This is the middle section of the vibrating stack in a 500 W bench probe sonicator. It carries the vibration from the converter above to the titanium probe below and raises the stroke on the way, ideally about threefold. It must resonate as one half wave at 24 kHz, for runs of up to 30 minutes. Each stack gets its final trim on an analyser.

Measure from the upper joint face. There the converter ends in a flat face, 34 mm across, with an M10 × 1.5 stud standing out 12.5 mm. At the lower end, half a wave down, the probe seats with a flat 18 mm shoulder and an M10 × 1 spigot 14 mm long.

Users change probes with two spanners, one of them on this part, at 25 N m. The whole stack is lifted out through a 50 mm hole. Sample spray and ethanol reach it. The probe has its only earth through this part, from the converter. We need 1,500 a year.

A 30-minute run is 24,000 × 1,800 = 43 million cycles, so fatigue decides the material and the shape. I turn the booster from 7075-T6 and anodise it against spray. Both joint faces and both threads are masked and stay bare, because the anodised film insulates and the probe is earthed through them.

Half a wave in a plain bar is 5,050 / (2 × 24,000) = 105 mm. Here the thick body runs 68 mm, past the middle, and stiffens it. That raises the frequency, so the length becomes 114 mm before trimming.

The body is 38 mm and the neck 22 mm: (38/22)² = 3 is the ideal gain. A 16 mm long cove of 20 mm radius joins them and runs smoothly into the neck. It gives away some gain, but a sharp step would start cracks. So the thick body has no groove: even one 1 mm deep, 60 to 62 mm below the upper face, would lie close to the node, where the body is strained most. The cone above the collar would meet the neck in a sharp corner, so a 3 mm radius joins them. The spanner flats would end in square corners, 1 mm deep, 19 and 33 mm below the upper face, so beyond both ends they run out in a 3 mm radius, which takes 2.2 mm more of the body's length at each end.

The threads are 15 mm deep above and 16 mm below, so stud and spigot never touch bottom and the flat faces meet. The spanner flats, 36 mm across, take only 1 mm a side from the thick body. The lower end has a 28 mm collar.

The part in OpenSCAD (millimetres):

```openscad
// Booster.

$fn = 96;

BOOSTER_D = 38;
BOOSTER_L = 114;
BOOSTER_BODY = 68;
BOOSTER_COVE = 16;
NECK_D = 22;
COLLAR_D = 28;
COLLAR_L = 10;
COLLAR_CONE = 4;
BLEND_R = 3;  // between the collar's cone and the neck, and at the ends of the flats
STUD_D = 10;
PROBE_PITCH = 1;
PROBE_STUD = 14;
STUD_TAP = [STUD_D, 1.5, 15];  // diameter, pitch, depth
PROBE_TAP = [STUD_D, PROBE_PITCH, PROBE_STUD + 2];
BOOSTER_FLATS = [36, 88, 14];  // across, middle, length
CHAMFER = 1;
eps = 0.01;

// An arc that leaves the nose upright at z and flares out to d over the cove's height.
function cove_arc(d, nose, z, cove, steps = 24) =
    let (w = (d - nose) / 2,
         r = (w * w + cove * cove) / (2 * w),
         sweep = asin(cove / r))
    [for (i = [0 : steps])
        let (a = sweep * i / steps)
        [nose / 2 + r * (1 - cos(a)), z + r * sin(a)]];

// An arc that runs from the collar's cone up into the neck, tangent to both.
function cone_arc(steps = 12) =
    let (lean = atan((COLLAR_D - NECK_D) / 2 / COLLAR_CONE),
         z = COLLAR_L + COLLAR_CONE + BLEND_R * tan(lean / 2))
    [for (i = [0 : steps])
        let (a = lean * (1 - i / steps))
        [NECK_D / 2 + BLEND_R * (1 - cos(a)), z - BLEND_R * sin(a)]];

// A body that runs down through a cove into a thinner neck, which ends in a collar at z = 0.
module horn() {
    r = BOOSTER_D / 2;
    collar = COLLAR_D / 2;

    rotate_extrude()
        polygon(concat(
            [[0, 0],
             [collar - CHAMFER, 0], [collar, CHAMFER],
             [collar, COLLAR_L]],
            cone_arc(),
            cove_arc(BOOSTER_D, NECK_D, BOOSTER_L - BOOSTER_BODY - BOOSTER_COVE, BOOSTER_COVE),
            [[r, BOOSTER_L - CHAMFER], [r - CHAMFER, BOOSTER_L],
             [0, BOOSTER_L]]
        ));
}

// Two flats of full depth over the length, which run out in an arc beyond both ends.
module flats(across, middle, length) {
    for (s = [-1, 1])
        hull()
            for (e = [-1, 1])
                translate([0, s * (across / 2 + BLEND_R), middle + e * length / 2])
                    rotate([0, 90, 0])
                        cylinder(r = BLEND_R, h = 50, center = true);
}

// A blind thread along z, drilled three pitches deeper.
module tapped(d, pitch, depth) {
    translate([0, 0, -eps]) {
        cylinder(d = d, h = depth + eps);
        cylinder(d = d - pitch, h = depth + 3 * pitch + eps);
    }
}

difference() {
    horn();
    flats(BOOSTER_FLATS[0], BOOSTER_FLATS[1], BOOSTER_FLATS[2]);
    translate([0, 0, BOOSTER_L])
        rotate([180, 0, 0])
            tapped(STUD_TAP[0], STUD_TAP[1], STUD_TAP[2]);
    tapped(PROBE_TAP[0], PROBE_TAP[1], PROBE_TAP[2]);
}
```
